A 3.98 mm steel rod carries a piston in a small air cylinder, and this part is the only thing that guides them. Copper alloys are not allowed.

Take the cylinder's roof as z=0, up positive. A 7 mm H7 bore runs upward from it; a lip seal occupies that bore from z=8.4. Below the roof the room is 11.4 mm across. On the opening stroke a soft buffer, 7.5 mm outside, must be stopped at z=-0.8, at times with 73 N behind it.

A knocked jaw pushes the rod sideways with 18 N at z=21.4. The piston hangs below. Its far land reaches z=-12.3 and has 0.25 mm of clearance all round in its bore, which it must never touch. Stroke is 2.1 mm, up to three cycles a second, in greased, filtered air at up to 8 bar on both ends of this part. We need 3,000 a year.

With bronze excluded, acetal is the natural plain bearing: it slides well on steel and is easily turned from rod.

Length matters most, since nothing else holds the piston straight. The seat is 8 mm long, which leaves 0.4 mm to the seal, and a flange adds 0.8 mm. It is 7.05 mm across for a press fit in the 7 mm bore. Pressing closes the 4.1 mm bore to about 4.04 mm, so the rod has 0.06 mm of play. Over 8.2 mm of guiding length, the piston's far land can then stray about 0.12 mm, half its clearance.

The flange, 8.5 mm across, sets the depth when the bush is pressed home from below. It also gives the buffer a flat face at z=-0.8 and passes the blow to the roof. The bush's upper end takes 18 x 21.9 / 8.2 = 48 N sideways. Lead-ins ease the rod through, and a taper starts the press fit.

CAD program (CadQuery, mm):

```python
"""Rod bush."""

from math import radians, tan
import cadquery as cq

LEAD_IN = 0.3  # where pieces enter one another
RAMP = 30  # degrees from the axis, of the taper that starts the press fit
GLAND_D = 7
BUSH_L, BUSH_FLANGE_D, BUSH_FLANGE_T = 8, 8.5, 0.8  # long enough to guide rod and piston alone
BUSH_PRESS, BUSH_BORE = 0.05, 4.1  # pressing closes the bore to 4.04
RAMP_SLOPE = tan(radians(RAMP))


def half_section(*corners):
    """The half section of a round piece, from (diameter, z) corners."""
    return cq.Workplane("XZ").polyline([(d / 2, z) for d, z in corners]).close()


def bush_corners():
    """(diameter, z) from the end of the bush, along its seat and out to the flange's rim."""
    seat_d = GLAND_D + BUSH_PRESS
    return [(seat_d - 2 * LEAD_IN, BUSH_L), (seat_d, BUSH_L - LEAD_IN / RAMP_SLOPE), (seat_d, 0), (BUSH_FLANGE_D, 0)]


bush = half_section(
    *bush_corners(), (BUSH_FLANGE_D, -BUSH_FLANGE_T), (BUSH_BORE + 2 * LEAD_IN, -BUSH_FLANGE_T),
    (BUSH_BORE, LEAD_IN - BUSH_FLANGE_T), (BUSH_BORE, BUSH_L - LEAD_IN), (BUSH_BORE + 2 * LEAD_IN, BUSH_L),
).revolve(360, (0, 0, 0), (0, 1, 0))

result = bush
```
